Our coating cabinet has a small diaphragm vacuum pump standing on its floor. The floor is 10 mm polypropylene and must not be drilled through. Give the pump something to be bolted to.

The pump weighs 3.6 kg and stands on four rubber mounts, 20 mm in diameter, at the corners of a 130 x 116 mm rectangle. Each mount has an M5 stud that sticks out 12 mm below. Around the pump's centre a floor area of 200 x 200 mm is free. The pump shakes whenever it runs, and it must come off from above for service without access to the floor's underside. We build 30 cabinets a year.

With no holes allowed in the floor, the threads have to lie in a separate block on top of it. Polypropylene can be welded to the floor all round, which holds against the shaking without any fastener.

The stud length sets the thickness. I rout the pad from 15 mm sheet and tap four M5 holes through it, so the 12 mm studs screw in fully and end 3 mm above the floor. That much thread, more than twice the stud's diameter, suits a soft plastic under a 3.6 kg pump.

The outline is 170 x 150 mm with 8 mm corners. It leaves 10 mm beside the mounts one way and 7 mm the other, so each rubber foot stands wholly on the pad, and there is room for the weld inside the free area.

CAD program (build123d, mm):

```python
"""Pump pad."""

from build123d import *

RIB = 15


def corners_of(w, h, centre=(0, 0)):
    return [(centre[0] + i * w / 2, centre[1] + j * h / 2) for i in (-1, 1) for j in (-1, 1)]


VACUUM_FEET = corners_of(130, 116)
ON_BASE = (Align.CENTER, Align.CENTER, Align.MIN)


def holes(points, d, z0, z1):
    with Locations(*[(x, y, z0) for x, y in points]):
        Cylinder(d / 2, z1 - z0, align=ON_BASE, mode=Mode.SUBTRACT)


def pad(w, h, z0, z1, points=((0, 0),), r=0, mode=Mode.ADD):
    with BuildSketch(Plane.XY.offset(z0)) as outline:
        with Locations(*points):
            RectangleRounded(w, h, r) if r else Rectangle(w, h)
    extrude(outline.sketch, z1 - z0, mode=mode)


with BuildPart() as p:
    pad(170, 150, 0, RIB, r=8)
    holes(VACUUM_FEET, 5, 0, RIB)  # M5

result = p.part
```
